We need a seat for the thrust bearing of a ball screw, at the rear end of an electric cylinder's barrel. Set z = 0 at the barrel's rear face, with forward positive.

The barrel is bored 45 mm for the first 9 mm and 40 mm after that. The belt housing behind it continues the 45 mm bore to z = -4. The bearing is 30 mm across and 14 wide, from z = -4 to 10. A threaded ring pushes on its outer ring from behind, and that push must clamp both the bearing and this part, whatever their length errors.

At assembly the part passes over a ball nut of 25.48 mm. In use the nut moves inside it, and a 33 mm urethane bumper round the nut must be stopped at z = 31. Pull on the rod brings up to 1,600 N forward through the bearing. Quantity: 10,000 a year.

It is a plain sleeve with a flange, turned from 6061-T6 tube. Spigot and bearing seat are cut in one chucking, since they set how true the screw runs.

The flange is 44.96 mm across and 12.5 long. It centres in both 45 mm bores, lining up barrel and housing, and its front face rests on the barrel's step. Pull on the rod therefore goes straight into the barrel.

The bearing's seat is only 13.5 mm deep, so the bearing stands 0.5 mm out, and the part itself ends 0.5 mm short of the housing's web. The ring therefore always clamps on the bearing and never bottoms on the holder.

In front the sleeve narrows to 39.4 mm, clear of the barrel, and runs on to z = 31 as the bumper's stop. Its 26.5 mm bore passes the nut with 0.5 mm a side.

The part in build123d (millimetres):

```python
"""Bearing holder. It is built with z = 0 at its own rear end, 3.5 behind the barrel's rear face; forward is positive.
Only the names in _Z count from the cylinder's rear face, PLATE_T behind the belt housing."""

from build123d import *

STROKE = 30
OVERTRAVEL = 2  # from each end of the stroke to its bumper
LEAD_IN = 0.5  # chamfer of bores and shaft ends
EDGE = 0.3  # chamfer of small bores and tapped holes
PLATE_T = 7.5
SEAT_H = 25.5  # length of the belt housing, from its rear face to the barrel
SEAT_BORE_DEPTH = 4
BODY_L = 127
END_BORE_D = 45
FRONT_BORE_DEPTH, REAR_BORE_DEPTH = 12, 9
PILOT_PLAY = 0.04  # off the diameter of a spigot that slips in
SLIDE_D = 39.4  # of what stands clear of the bore
COVER_SKIRT_L = 10
PISTON_L = 34
BUMPER_T = 3
THRUST_D = 30
THRUST_W = 14
HOLDER_BORE_D = 26.5  # passes over the ball nut
STOPPER_ROOM = 0.5  # the bearing stands so far out of its seat, and the holder so far off the housing's web
BODY_Z = PLATE_T + SEAT_H
FRONT_Z = BODY_Z + BODY_L
COVER_Z = FRONT_Z - FRONT_BORE_DEPTH - COVER_SKIRT_L
ROD_Z = COVER_Z - OVERTRAVEL - BUMPER_T
PISTON_Z = ROD_Z - PISTON_L
THRUST_Z = BODY_Z - SEAT_BORE_DEPTH
HOLDER_Z = THRUST_Z + STOPPER_ROOM
HOLDER_L = PISTON_Z - BUMPER_T - STROKE - OVERTRAVEL - HOLDER_Z  # the rear bumper meets it with the ball nut 4 clear of the shaft's collar in front of the bearing


def half_section(steps):
    """A turned piece's half section from (diameter, height) corners."""
    with BuildSketch(Plane.XZ, mode=Mode.PRIVATE) as section:
        Polygon(*[(d / 2, z) for d, z in steps], align=None)
    return section.sketch


def ends(d, low, high, first=LEAD_IN, last=LEAD_IN):
    """A diameter from low to high with a chamfer at each end; negative chamfers open a bore."""
    start = [(d - 2 * first, low), (d, low + abs(first))] if first else [(d, low)]
    end = [(d, high - abs(last)), (d - 2 * last, high)] if last else [(d, high)]
    return start + end


def turned(outside, inside=None):
    """The half section between an outside and a bore."""
    return half_section(outside + (inside or [(0, outside[0][1]), (0, outside[-1][1])])[::-1])


HOLDER_FLANGE_L = BODY_Z + REAR_BORE_DEPTH - HOLDER_Z
HOLDER_SEAT_L = THRUST_W - STOPPER_ROOM
HOLDER_OUTSIDE = ends(END_BORE_D - PILOT_PLAY, 0, HOLDER_FLANGE_L, last=EDGE) + ends(SLIDE_D, HOLDER_FLANGE_L, HOLDER_L, 0)
HOLDER_INSIDE = ends(THRUST_D, 0, HOLDER_SEAT_L, -LEAD_IN, 0) + ends(HOLDER_BORE_D, HOLDER_SEAT_L, HOLDER_L, 0, -EDGE)

with BuildPart() as holder:
    revolve(turned(HOLDER_OUTSIDE, HOLDER_INSIDE), Axis.Z)

result = holder.part
```
